A castor's brake pedal is a folded hood supported on one side. This part supports the other and limits the stroke.

Positions are from the axle, with the pedal released.
- Hood: flat underside 74.0 mm above the axle, from 5 mm in front of it to 73.5 mm behind.
- Pivot: a 20.0 mm bush, 2.5 mm behind the axle, with 3.44 mm between its shoulder and the axle nut.
- Stop: an 8.5 mm screw head on the brake shoe. In the pedal it moves from 18.1 mm behind and 49.6 mm above the axle to 0.2 mm behind and 48.6 mm above (braked), and must be halted at both places.
- Fork edge: 22.5 mm in front.
- Loads: 0.5 kN upward from the hood. On the stop, boot and brake give (150 x 92 + 1,000 x 2.35) / 48.6 = 330 N.
- 800 a year, for damp workshops.

Everything this part does lies in one plane, so it is a flat plate, laser-cut from 3.04 mm S235. That thickness leaves 0.4 mm of play on the bush.

One slot stops both strokes. The screw's two positions are 17.9 mm apart; adding the 8.5 mm head makes the slot 26.4 mm long, so the head meets an end at each limit. A width of 9.5 mm gives the head 0.5 mm a side.

The slot's front end takes the boot's push. About 5.9 mm of steel is left there, and 330 N in shear over two such sections is about 9 MPa.

The top edge runs the full 78.5 mm of the hood, for a long corner weld. Below, the plate narrows to an eye of 21.5 mm radius round the axle, which stays clear of the fork. Its 20.2 mm hole turns on the bush. The plate is tumbled, welded to the hood and zinc-plated with it.

The model, in CadQuery:

```python
"""Pedal cheek. X runs backward and Y up, from an origin 52.5 mm in front of the axle and 62.5 mm below it, on the floor."""

import math
import cadquery as cq

SHEET = 3.04
WHEEL_R = 62.5
AXLE = (52.5, WHEEL_R)
GAP = 0.5
PEDAL_X, PEDAL_Z, PEDAL_R, PEDAL_HEEL, PEDAL_SWING = (47.5, 126), 139.5, 21.5, (72, 66), 20
HOOD_R = PEDAL_Z - SHEET - WHEEL_R
LEAN = math.radians(PEDAL_SWING)
ECCENTRIC, PEDAL_HOLE = 2.5, 20.2
PEDAL_PIVOT = (AXLE[0] + ECCENTRIC, AXLE[1])
ROLLER_D = 19
ROLLER_R = HOOD_R - ROLLER_D / 2 + ECCENTRIC * math.sin(LEAN)  # from the axle, with the brake on
SHOE_LIFT = (HOOD_R - ROLLER_D / 2) / math.cos(LEAN) - ROLLER_R
STOP_R, STOP_HEAD = 49.5, 8.5  # a screw in the shoe ends both strokes in a slot of the pedal's far cheek
STOP_UP = cq.Vector(*AXLE) + cq.Vector(math.sin(LEAN), math.cos(LEAN)) * (STOP_R + SHOE_LIFT)
STOP_DOWN = cq.Vector(*PEDAL_PIVOT) + cq.Vector(-ECCENTRIC * math.cos(LEAN), STOP_R - ECCENTRIC * math.sin(LEAN))

(front, toe), bend, top = PEDAL_X, PEDAL_Z - 2 * SHEET, PEDAL_Z - SHEET
run = STOP_UP - STOP_DOWN
middle = STOP_DOWN + run * 0.5

cheek = (
    cq.Workplane("XY")
    .polyline([
        (front, top),
        (front, bend),
        (AXLE[0] - PEDAL_R + GAP, PEDAL_HEEL[1]),
        PEDAL_HEEL,
        (toe, bend),
        (toe, top),
    ])
    .close()
    .extrude(SHEET)
    .union(cq.Workplane("XY").moveTo(*AXLE).circle(PEDAL_R).extrude(SHEET))
    .moveTo(*PEDAL_PIVOT)
    .circle(PEDAL_HOLE / 2)
    .cutThruAll()
    .moveTo(middle.x, middle.y)
    .slot2D(run.Length + STOP_HEAD, STOP_HEAD + 2 * GAP, math.degrees(math.atan2(run.y, run.x)))
    .cutThruAll()
)

result = cheek
```
